We need one base this year for the display stand of a 10 kg cube satellite. Take the centre of its top face as datum.

Four round posts, 40 mm in diameter, stand at (±105, ±105) and are bonded in. An M6 x 80 socket screw with an 18 x 1.6 mm washer comes up from below at (-22, -40) and pulls the satellite down. The thread it enters begins 60 mm above the datum and is 7 mm deep; use all of it. Four rubber feet, 20 mm across and 5 mm high, are bonded underneath at (±120, ±120), and the screw head must not touch the table.

The exhibit stands indoors in a glass case 400 x 400 mm inside. Someone may push the satellite sideways with 30 N.

The base has to place four posts, hide a screw head and look clean at eye level. For one piece, acrylic plate milled on its faces needs no tooling and bonds well to the posts and feet.

A 270 mm square leaves 10 mm of material outside each post socket and 5 mm outside each foot. The sockets are 40.1 mm wide and only 2 mm deep: they position the posts while the adhesive sets, and the tie screw supplies the clamping.

The screw sets the recess. Of its 80 mm, 67 lie above the top face, so 13 remain for washer and acrylic. In a 20 mm plate that means a pocket 8.6 mm deep, with 11.4 mm left above the washer. The 6 mm head then sits 1 mm inside the underside. The pocket is 19 mm wide for the 18 mm washer, which spreads the load on the plastic. A 1 mm chamfer breaks the top edge.

CAD program (FreeCAD, mm):

```python
"""Stand base. z = 0 is its underside; the brief's datum, the centre of the top face, is at z = 20."""

import FreeCAD as App
import Part
from FreeCAD import Vector

CLEAR = {2: 2.4, 2.5: 2.9, 3: 3.4, 4: 4.5, 6: 6.6}  # ISO 273 medium
CORNERS = [(1, 1), (-1, 1), (-1, -1), (1, -1)]
BASE, BASE_T, BASE_EDGE = 270, 20, 1
POST_D, POST_AT, POST_SUNK, POST_PLAY = 40, 105, 2, 0.1
TIE_AT = (-22, -40)
TIE_WASHER, TIE_SUNK = (18, 6.4, 1.6), 7  # ISO 7093


def pattern(size, centre=(0, 0)):
    """The four corners of a rectangular hole pattern."""
    return [(centre[0] + sx * size[0] / 2, centre[1] + sy * size[1] / 2) for sx, sy in CORNERS]


def holes(shape, z, direction, points, d, depth):
    """Plain holes that enter at a face."""
    return shape.cut([Part.makeCylinder(d / 2, depth, Vector(x, y, z), direction) for x, y in points])


UP, DOWN = Vector(0, 0, 1), Vector(0, 0, -1)
PILLARS = pattern((2 * POST_AT, 2 * POST_AT))

base = Part.makeBox(BASE, BASE, BASE_T, Vector(-BASE / 2, -BASE / 2, 0))
top_edges = [e for e in base.Edges if abs(e.CenterOfMass.z - BASE_T) < 1e-6]
base = base.makeChamfer(BASE_EDGE, top_edges)
base = holes(base, BASE_T, DOWN, PILLARS, POST_D + POST_PLAY, POST_SUNK)
base = holes(base, 0, UP, [TIE_AT], CLEAR[6], BASE_T)
base = holes(base, 0, UP, [TIE_AT], TIE_WASHER[0] + 1, TIE_SUNK + TIE_WASHER[2])

result = base.removeSplitter()
Part.show(result)
```
